Inner side of a toy robot's right arm: it closes the hollow arm, joins it to the shoulder and holds a ray gun in the fist. Datum: shoulder axis and the plate's outer face there; lengths run toward the fist, in mm.

- Shoulder hub: knurled 3.3 spigot, to be riveted. Drive pin: 1.5 thick, 7.6 from the axis, 9.6° to the rear of the arm's line, riveted too.
- Arm shell: its rim is 13.4 wide at the shoulder and 6.8 at 38.6, and leans 5.5° inward from 11 on. Its middle bows to the rear, by 4.5 at 19.3 and still 0.9 at 38.6. Its tongues, 2.6 wide, fold over your edges at 11.3 and 26.7 (rear) and at 14.3 and 28.1 (front). One more comes off the far end of the fist, which is 9.8 across and centred 41.7 out; it turns in square to the gun, 1.2 past the rim toward the robot's body.
- Gun: 5.6 thick where held, for 11.1 between stock and collar. It crosses the arm at 105°, 42.6 out, its axis 2.5 past the rim, also toward the body.

The gun weighs 2 g. Indoor use, 50,000 a year.

The gun could have a clip of its own, but the plate already ends at the fist, so it simply runs on as a strap. The whole piece is one blank of 0.4 mm DC01, pierced and then bent, which suits 50,000 a year.

The strap dips 90° inward, then curls half round the gun at 2.8 mm inside radius. It is 9.2 mm wide and lies between stock and collar, so the gun can't slide out lengthwise. An eye near its end takes the tongue from the fist, which closes the loop.

The plate's outline follows the shell's rim. Notches of 2.7 mm in the edges seat the four tongues, so the shell can't slide along the arm. At 11 mm a bend of 5.5° follows the rim's lean; the shoulder end stays square to the axis.

The hub's hole is 3.25 mm, so the 3.3 mm knurl bites before it is riveted. The pin's hole has 0.05 mm of play.

The part in CadQuery (millimetres):

```python
"""Right arm plate. Z is the shoulder axis and points outward, X runs toward the fist and Y to the front.
The outer face at the shoulder, the datum, is at Z = 0.4.
The outline is drawn as for a left arm, with Y to the rear, and mirrored before it is bent."""

import math
import cadquery as cq

TIN = 0.25
STRIP = 0.4  # thickness of the plate
TAB_R = 0.15
NEST = TIN + 0.03  # the gun's outer half is so much smaller than the inner half that it slips into
PLAY = 0.1  # beside tabs
PIVOT_PLAY = 0.05  # in the drive pin's hole
MODULE = 0.4
MAIN_TEETH = 39
CRANK_TEETH = 9
MESH_SET = 0.04  # the pivot holes of the motor's gears stand so much closer, as the teeth push the pivots apart in their play
CRANK_AT = MESH_SET - MODULE * (MAIN_TEETH + CRANK_TEETH) / 2
THROW = 2
SHOULDER_AT = 27.3
SWING = math.degrees(math.atan2(THROW, SHOULDER_AT - CRANK_AT))
KINK_AT = 11
TOE_IN = 5.5
KINK_R = 1
RIGHT_HANG = 45.5
ARM_ROWS = [(0, 0, 15, 6.7, 4.3), (3.2, 0.85, 15, 6.65, 4.3), (6.4, 1.7, 15, 6.5, 4.2), (9.6, 2.55, 15, 6.35, 4.1), (12.8, 3.4, 14, 6.2, 4),
            (16, 4.1, 10, 6, 3.85), (19.3, 4.5, 3, 5.7, 3.75), (22.6, 4.4, -6, 5.2, 3.7), (25.8, 3.8, -11, 4.7, 3.6),
            (29, 3.1, -13, 4.3, 3.55), (32.2, 2.35, -13, 4, 3.45), (35.4, 1.6, -13, 3.7, 3.4), (38.6, 0.85, -13, 3.4, 3.3)]
GLOVE_AT = cq.Vector(41.7, 0.2)
ARM_TABS, ARM_TAB_W = [(4, -1), (4, 1), (9, -1), (8, 1)], 2.6  # row, edge
SPIGOT_HOLE = 3.25
PIN_D, PIN_FAR, PIN_ANGLE = 1.5, 7.6, 39  # the leg's lift swings the arm 10 each way
GUN_ANGLE = 105
GUN_OUT = 0.9
WAIST_R = 2.8
STRAP_ROOT, STRAP_W, STRAP_EYE = 7.2, 9.2, 1.2
STRAP_WAY = 90 - GUN_ANGLE  # square to the gun, as seen on the left arm
GUN_SINK = WAIST_R - NEST  # the gun's axis under the glove's rim


def way(angle):
    return cq.Vector(math.cos(math.radians(angle)), math.sin(math.radians(angle)))


def allowance(angle, radius, t):
    k = 0.38 if radius <= t else 0.43 if radius <= 3 * t else 0.5
    return math.radians(abs(angle)) * (radius + k * t)


def folded(part, t, folds):
    """The blank, t thick on Z = 0, with its folds made: the outermost come first.
    A fold: the middle of its line, the way to the side that moves, its length, degrees up, inside radius."""
    for at, toward, length, angle, radius in folds:
        zone, ahead = allowance(angle, radius, t), way(toward)
        frame = cq.Plane(at - ahead * (zone / 2), xDir=ahead, normal=(0, 0, 1))
        knife = (
            cq.Workplane(frame)
            .box(zone, length, t + 0.02, centered=(False, True, False))
            .translate((0, 0, -0.01))
        )
        start = frame.toWorldCoords((0, 0, t + radius if angle > 0 else -radius))
        end = start - frame.yDir * math.copysign(1, angle)
        near = part.intersect(knife).faces(cq.selectors.DirectionMinMaxSelector(ahead, False)).val()
        bend = cq.Solid.revolve(near, abs(angle), start, end)
        fixed, moving = sorted(part.cut(knife).solids().vals(), key=lambda s: s.Center().dot(ahead))
        moving = moving.translate(ahead * -zone).rotate(start, end, abs(angle))
        part = cq.Workplane(obj=fixed.fuse(moving, bend, tol=1e-5).clean())
    return part


def arm_edge(row, edge, wall=0):
    """A point on the arm's front (-1) or rear (1) edge."""
    x, y, heading, half, _ = ARM_ROWS[row]
    return cq.Vector(x, y) + way(heading + 90) * (edge * (half - wall))


def pin_place(hang, swing):
    """Where the drive pin stands in an arm plate that hangs so far forward while its leg is swung."""
    return way(hang - PIN_ANGLE - swing) * PIN_FAR


def arm_plate():
    front, rear = ([arm_edge(k, edge) for k in range(len(ARM_ROWS))] for edge in (-1, 1))
    pin = pin_place(RIGHT_HANG, -SWING)
    plate = (
        cq.Workplane("XY")
        .spline(front)
        .lineTo(rear[-1].x, rear[-1].y)
        .spline(rear[::-1])
        .threePointArc(way(ARM_ROWS[0][2]) * -ARM_ROWS[0][3], front[0])
        .close()
        .moveTo(0, 0).circle(SPIGOT_HOLE / 2)
        .moveTo(pin.x, pin.y).circle((PIN_D + PIVOT_PLAY) / 2)
        .extrude(STRIP)
    )
    for row, edge in ARM_TABS:
        along = (arm_edge(row + 1, edge) - arm_edge(row - 1, edge)).normalized()
        inward = along.cross(cq.Vector(0, 0, edge))
        floor = arm_edge(row, edge, TIN / 2) + inward * (TIN / 2 + TAB_R + 0.02)
        notch = (
            cq.Workplane(cq.Plane(floor, xDir=inward, normal=(0, 0, 1)))
            .center(-1, 0)
            .rect(2, ARM_TAB_W + PLAY)
            .extrude(STRIP)
        )
        plate = plate.cut(notch)
    return plate


KINK = (cq.Vector(KINK_AT, 0), 0, 30, -TOE_IN, KINK_R)


def right_arm_plate_flat():
    """It runs on as a strap that dips round the gun and takes the glove's tab in an eye."""
    dip, wrap = allowance(90, STRIP, STRIP), allowance(180, WAIST_R, STRIP)
    root = -WAIST_R - 2 * STRIP
    wrap_at = root + dip + GUN_SINK - 2 * STRIP
    end = wrap_at + wrap + GUN_SINK - 0.1
    frame = cq.Plane(GLOVE_AT + way(STRAP_WAY) * GUN_OUT, xDir=way(STRAP_WAY), normal=(0, 0, 1))
    side = [(root - 1.5 - GUN_OUT, STRAP_ROOT / 2), (root + dip + 0.2, STRAP_ROOT / 2), (wrap_at - 0.2, STRAP_W / 2), (end, STRAP_W / 2)]
    eye = (
        cq.Workplane("XY")
        .box(0.5, ARM_TAB_W + PLAY, STRIP, centered=(True, True, False))
        .edges("|Z").fillet(0.2)
        .translate((wrap_at + wrap + GUN_SINK - STRAP_EYE, 0, 0))
    )
    strap = (
        cq.Workplane("XY")
        .polyline(side + [(x, -y) for x, y in side[::-1]])
        .close()
        .extrude(STRIP)
        .edges("|Z").filter(lambda e: root < e.Center().x < wrap_at).fillet(0.3)
        .edges("|Z and >X").fillet(2)
        .cut(eye)
    )
    beyond = cq.Workplane(frame).center(root - 0.6 + 5, 0).rect(10, 12).extrude(STRIP)
    flat = arm_plate().cut(beyond).union(cq.Workplane(obj=strap.val().moved(cq.Location(frame))))
    middles = [frame.toWorldCoords((x, 0, 0)) for x in (wrap_at + wrap / 2, root + dip / 2)]
    folds = [(cq.Vector(p.x, -p.y), -STRAP_WAY, STRAP_W + 1, *bend) for p, bend in zip(middles, ((180, WAIST_R), (-90, STRIP)))]
    return flat.mirror("XZ"), STRIP, [*folds, KINK]


result = folded(*right_arm_plate_flat())
```
